- Closes a desk stand's bell-shaped shell, carries its pan drive and frames its controls. Heights are from the desk, distances from the vertical pan axis.
- Shell: rim 67.5 high at the axis, dropping 5° forward; mouth radius 25.5. Four lugs, tops at 63, radius 23.3, 30° off the left-right line; ST2.2 screws from below.
- Shell's front recess: 15.4 wide, 1.5 deep, down to 38.2. Outer surface 36.5 out at height 47.6, 0.395 less per mm up.
- Button 12 × 15.8 at 47.6; two 1.5 mm lights at 58.3, 3.7 either side.
- Bearing 24 × 5, top at 63; retaining plate below, two ST2.2 screws 15.8 front and rear.
- Turntable 42 across, underside 67, top 69; a rib under its rim reaches down to 65.2 and limits rocking.
- Motor face at 46.8, shaft 15.1 right. Ears 7 wide, 0.8 thick, 7.1 right, 17.5 front and rear; ST3.5 × 9.5 screws.
- Tipping moment 0.18 N m.
- 200,000 a year.

The gears mesh properly only if bearing and motor keep their distance, so one ABS injection moulding holds both.

The bearing presses into a 23.92 mm seat that grips over 2.9 mm and eases off below. A 21.6 mm shoulder stops it. The hub ends 0.15 mm short of the bearing's lower face, so the retaining plate always clamps the ring and the press fit only centres it.

Two 7 mm posts reach down to the motor's ears. Beside each post, two ribs end in toes that leave the ear 0.05 mm of play on each side, so the mesh needs no setting. The posts are cored from above, which avoids thick plastic and sink marks.

A well of 21.3 mm radius surrounds the turntable, over a 1.8 mm deck. In front, the cap runs down as a 1.5 mm tongue that fills the shell's recess and frames button and lights. Those holes face forward, so the mould needs one slide. Four bosses take the screws from below, out of sight.

The part in CadQuery (millimetres):

```python
"""Top cap."""

from math import cos, hypot, radians, sin, tan
import cadquery as cq

DRAFT = 1
LEAST_DRAFT = 0.6
LAND = 2.9  # the length of a seat that grips, moulded without draft
SCREW_PILOT = 1.75
BIG_L = 9.5
EAR_SCREW_D, EAR_PILOT = 3.5, 2.8  # tapping screw ST3.5, BIG_L long
BEARING_D = 24
BEARING_W = 5
RIM_Z = 67.5
RIM_SLOPE = 5
MOUTH_R = 25.6
SCREW_ANGLES = (30, 150, 210, 330)
LUG_Z = 61.2
LUG_T = 1.8
CAP_SCREW_R = 23.3
BOSS_D = 4.6
TOP_Z, TOP_R, WELL_R = 70, 24.3, 21.3
BROW_SLOPE, FRONT_SLOPE, FRONT_R = 0.82, 0.395, 36.5  # radius lost a mm of height; radius at the button
TONGUE_W = 15.4
TONGUE_Z = 38.2
TONGUE_T = 1.5
BUTTON_W = 12
BUTTON_H = 15.8
BUTTON_Z = 47.6
BUTTON_GAP = 0.3
LIGHT_X, LIGHT_Z, LIGHT_D = 3.7, 58.3, 1.5
DECK_Z, DECK_T = LUG_Z + LUG_T, 1.8
BEARING_Z = DECK_Z - BEARING_W
HUB_D = 27.6
SHOULDER_D = 21.6
RETAINER_SCREW_R = 15.8
SEAT_D = BEARING_D - 0.08
SEAT_LEAD = 0.4
SEAT_EASE = 0.06
SEAT_Z = BEARING_Z + 0.15  # the hub ends short of the bearing's lower face, so that the retaining plate always clamps the outer ring
MODULE = 0.5
GEAR_TEETH = 40
PINION_TEETH = 20
CENTRES = MODULE * (GEAR_TEETH + PINION_TEETH) / 2 + 0.1  # room for run-out
MOTOR_Z = 46.8
SHAFT_OFFSET = 8
EAR_PITCH = 35
EAR_W = 7
EAR_T = 0.8
CAN_X = CENTRES - SHAFT_OFFSET
EARS = [(CAN_X, side * EAR_PITCH / 2) for side in (1, -1)]
EAR_RIB_ANGLES, EAR_PLAY, EAR_LEAD = (0, 160), 0.05, 0.5  # each ear lies between the toes of two ribs, which set the mesh
EAR_RIBS = [
    cq.Location((x, y, 0), (0, 0, 1), side * angle)
    for (x, y), side in zip(EARS, (1, -1))
    for angle in EAR_RIB_ANGLES
]


def polar(r, angle):
    return r * cos(radians(angle)), r * sin(radians(angle))


def placed(part, places):
    """Copies of a part at these points or locations."""
    return cq.Workplane("XY").pushPoints(places).eachpoint(lambda place: part.val().moved(place))


def turned(*points):
    """A solid of revolution about z from (radius, height) corners."""
    return cq.Workplane("XZ").polyline(points).close().revolve(360, (0, 0, 0), (0, 1, 0))


def post(d, root, tip, draft=LEAST_DRAFT):
    """A round post or core pin along z, d across at its tip and wider toward its root."""
    return turned((0, root), (d / 2 + abs(tip - root) * tan(radians(draft)), root), (d / 2, tip), (0, tip))


def pilot_hole(d, mouth, floor):
    """The cored hole for a tapping screw: d across at half its depth."""
    return post(d - abs(floor - mouth) * tan(radians(LEAST_DRAFT)), mouth, floor)


def block(x0, x1, y0, y1, root, tip, draft=LEAST_DRAFT):
    """A rib or pocket along z, with these sizes at its tip and wider toward its root."""
    grow = abs(tip - root) * tan(radians(draft))
    return (
        cq.Workplane("XY", origin=((x0 + x1) / 2, (y0 + y1) / 2, root))
        .rect(x1 - x0 + 2 * grow, y1 - y0 + 2 * grow)
        .workplane(offset=tip - root)
        .rect(x1 - x0, y1 - y0)
        .loft(ruled=True)
    )


def under_rim():
    """All that lies under the shell's slanted rim."""
    return (
        cq.Workplane("XY")
        .box(140, 140, 90, centered=(True, True, False))
        .translate((0, 0, -90))
        .rotate((0, 0, 0), (1, 0, 0), RIM_SLOPE)
        .translate((0, 0, RIM_Z))
    )


def front_cone(depth, low=34):
    """The round surface of the cap's brow and tongue, or one that lies deeper."""
    brow = lambda z: TOP_R + BROW_SLOPE * (TOP_Z - z) - depth * hypot(1, BROW_SLOPE)
    front = lambda z: FRONT_R + FRONT_SLOPE * (BUTTON_Z - z) - depth * hypot(1, FRONT_SLOPE)
    knee = (brow(0) - front(0)) / (BROW_SLOPE - FRONT_SLOPE)
    profile = (
        cq.Sketch()
        .polygon([(0, low), (front(low), low), (front(knee), knee), (brow(TOP_Z), TOP_Z), (0, TOP_Z), (0, low)])
        .vertices(cq.selectors.NearestToPointSelector((front(knee), knee, 0)))
        .fillet(15 - depth)
        .reset()
    )
    return (
        cq.Workplane("XZ")
        .placeSketch(profile)
        .revolve(360, (0, 0, 0), (0, 1, 0))
        .rotate((0, 0, 0), (0, 0, 1), 90)
    )


def tongue_prism(grow):
    """The tongue's outline, run out to the front: a U that flares into the rim."""
    r, waist = TONGUE_W / 2 + grow, TONGUE_Z + TONGUE_W / 2
    return (
        cq.Workplane("XZ", origin=(0, -20, 0))
        .moveTo(0, waist - r)
        .threePointArc((r * sin(radians(45)), waist - r * cos(radians(45))), (r, waist))
        .lineTo(r + 0.25, 60.5)
        .threePointArc((r + 1.3, 63.8), (r + 4.8, 66))
        .lineTo(r + 4.9, TOP_Z + 2)
        .lineTo(0, TOP_Z + 2)
        .mirrorY()
        .extrude(30)
    )


def button_prism(grow):
    return (
        cq.Workplane("XZ", origin=(0, -26, BUTTON_Z))
        .slot2D(BUTTON_H + 2 * grow, BUTTON_W + 2 * grow, 90)
        .extrude(17)
    )


def light_holes(d):
    return (
        cq.Workplane("XZ", origin=(0, -27, 0))
        .pushPoints([(-LIGHT_X, LIGHT_Z), (LIGHT_X, LIGHT_Z)])
        .circle(d / 2)
        .extrude(8)
    )


def cap_well():
    """The turntable's well, with the cores of the motor's posts."""
    well = post(2 * WELL_R - 0.1, TOP_Z + 1, DECK_Z + DECK_T, DRAFT)
    return well.union(placed(post(2 * EAR_SCREW_D - 3, DECK_Z + DECK_T + 1, MOTOR_Z + BIG_L + 1.5), EARS))


def make_top_cap():
    # the brow lies on the shell's rim; only the tongue and the spigot reach lower
    below = under_rim().cut(tongue_prism(-0.15)).cut(post(2 * MOUTH_R - 0.6, TOP_Z, DECK_Z))
    roof = cq.Workplane("XY", origin=(0, 0, TOP_Z - 2.6)).box(140, 140, 10, centered=(True, True, False))
    hollow = front_cone(TONGUE_T).cut(roof).cut(post(2 * WELL_R + 3.4, TOP_Z, DECK_Z))
    cap = (
        front_cone(0)
        .cut(below)
        .cut(hollow)
        .cut(button_prism(BUTTON_GAP))
        .cut(light_holes(LIGHT_D))
    )

    # Screw bosses, bearing hub and motor posts
    cap_screws = [polar(CAP_SCREW_R, a) for a in SCREW_ANGLES]
    retainer_screws = [(0, RETAINER_SCREW_R), (0, -RETAINER_SCREW_R)]
    cap = (
        cap.union(post(HUB_D, DECK_Z + 1, SEAT_Z, DRAFT))
        .union(placed(post(BOSS_D - 0.4, TOP_Z - 2, DECK_Z), cap_screws))
        .union(placed(post(BOSS_D, DECK_Z + 1, SEAT_Z, DRAFT), retainer_screws))
    )

    # their toes locate the motor's ears, and have a lead-in
    rib = block(0, EAR_W / 2 + 1.2, -0.6, 0.6, DECK_Z + 1, MOTOR_Z - EAR_T - EAR_LEAD)
    toe = block(-1, EAR_W / 2 + EAR_PLAY, -1, 1, MOTOR_Z - 2, MOTOR_Z, 0)
    lead = block(-1, EAR_W / 2 + EAR_PLAY, -1, 1, MOTOR_Z - 2, MOTOR_Z - EAR_T, 35)
    cap = cap.union(placed(rib, EAR_RIBS)).cut(placed(toe, EAR_RIBS)).cut(placed(lead, EAR_RIBS))

    cap = (
        cap.union(placed(post(2 * EAR_SCREW_D, DECK_Z + 1, MOTOR_Z), EARS))
        .cut(placed(pilot_hole(EAR_PILOT, MOTOR_Z - 1, MOTOR_Z + BIG_L), EARS))
        .cut(cap_well())
    )

    seat = SEAT_D / 2
    bore = [(seat + SEAT_LEAD, SEAT_Z), (seat + SEAT_EASE, SEAT_Z + SEAT_LEAD), (seat, DECK_Z - LAND), (seat, DECK_Z)]
    return (
        cap.cut(turned((0, SEAT_Z), *bore, (SHOULDER_D / 2, DECK_Z), (SHOULDER_D / 2 - 0.15, TOP_Z), (0, TOP_Z)))
        .cut(placed(pilot_hole(SCREW_PILOT, DECK_Z - 1, DECK_Z + 5.5), cap_screws))
        .cut(placed(pilot_hole(SCREW_PILOT, BEARING_Z - 1, DECK_Z + DECK_T + 0.5), retainer_screws))
    )


result = make_top_cap()
```
